Background: a soft actuator on the back of a stroke patient's finger bends it closed and pulls it straight. This part ties the fingertip to the actuator's cloth strip.

Requirements:
- Fixed under a strip 26 mm wide, flush with its end. The strip's last corners are rounded, and a rigid sole lies on top.
- Takes a medium fingertip, about 16 mm wide and 15 mm deep.
- The strip's path grows longer than the finger as the hand closes, so the fingertip moves 20 mm further in. At least 30 mm of finger must stay covered when it is straight.
- Passes on a bending moment of up to 0.18 N m.
- A helper pushes a stiff finger in from the rear.
- Soft on skin, with no hard edge at the nail.
- 180,000 pieces a year.

Travel sets the length. The fingertip needs 20 mm of empty room ahead of it when straight and 30 mm of cover behind, so the pocket is 52 mm long from its outer tip. With a 1 mm wall that leaves 31 mm on the finger. The moment then becomes a pair of forces of at least 0.18 N m / 31 mm = 6 N, which soft cloth carries.

I stretch the laminate hot over a finger-shaped pad. That closes the tip as a smooth dome, with no seam against the nail. The inside is 14.4 mm wide and 16.5 mm deep: narrower than the finger, so its sides spread and press on it lightly, and a little deeper, so that a stiff finger still goes in. It doesn't grip by stretching: the arch measures 43 mm inside from flange to flange, and the finger takes only about 39 mm of that. The slack lets the fingertip slide its 20 mm.

A flat flange of 4.8 mm runs down both sides and round the tip, 26 mm across in all, so one line of stitching fixes the pocket to the strip's underside. Round the tip this line runs under the sole, which no needle passes. The sole is sewn on about 15 mm behind the strip's end, so the end is folded down clear of it while the tip is stitched. The rear stays open.

CAD program (FreeCAD, mm):

```python
"""Finger pocket, drawn upside down: Z points down from the strip's underside at z = 0, and Y toward the strip's end at y = 13."""

import math
import FreeCAD as App
import Part
from FreeCAD import Vector

LINING = 1.0
STRIP_WIDTH = 26.0
FLANGE = 4.8
FLANGE_RADIUS = 0.6
POCKETS = {"Finger": (52.0, 17.5), "Little": (34.0, 16.0), "Thumb": (38.0, 17.0)}  # length and depth, both outside


def rounded(points):
    """A face in the XZ plane through corners (x, z) or (x, z, radius); rounded corners are square."""
    corners = [Vector(p[0], 0, p[1]) for p in points]
    bends = []
    for i, p in enumerate(points):
        corner = corners[i]
        if len(p) > 2:
            back = (corners[i - 1] - corner).normalize() * p[2]
            ahead = (corners[(i + 1) % len(corners)] - corner).normalize() * p[2]
            middle = corner + (back + ahead) * (1 - math.sqrt(0.5))
            bends.append((corner + back, middle, corner + ahead))
        else:
            bends.append((corner,))
    edges = []
    for i, bend in enumerate(bends):
        edges.append(Part.LineSegment(bends[i - 1][-1], bend[0]).toShape())
        if len(bend) > 1:
            edges.append(Part.Arc(*bend).toShape())
    return Part.Face(Part.Wire(edges))


EDGE = STRIP_WIDTH / 2


def stall_side(depth, edge, inset):
    """Half the arch of a loop or pocket, from its crown to the edge of its flange; inset is 0 outside and LINING inside."""
    r, foot = edge - FLANGE - inset, LINING - inset
    return [(0, depth - inset), (r, depth - inset, r - 0.5), (r, foot, FLANGE_RADIUS + inset), (edge, foot)]


def stall(half, length, closed):
    """Half a section, drawn out to both sides along -Y; if closed, it turns round the fingertip at y = 0."""
    profile = rounded(half)
    piece = profile.extrude(Vector(0, -length, 0))
    if closed:
        piece = piece.fuse(profile.revolve(Vector(0, 0, 0), Vector(0, 0, 1), 90)).removeSplitter()
    return piece.fuse(piece.mirror(Vector(0, 0, 0), Vector(1, 0, 0))).removeSplitter()


size = POCKETS["Finger"]
edge = EDGE
closed = True

length, depth = size

result = stall(stall_side(depth, edge, 0) + stall_side(depth, edge, LINING)[::-1], length - closed * (edge - FLANGE), closed)
Part.show(result)
```
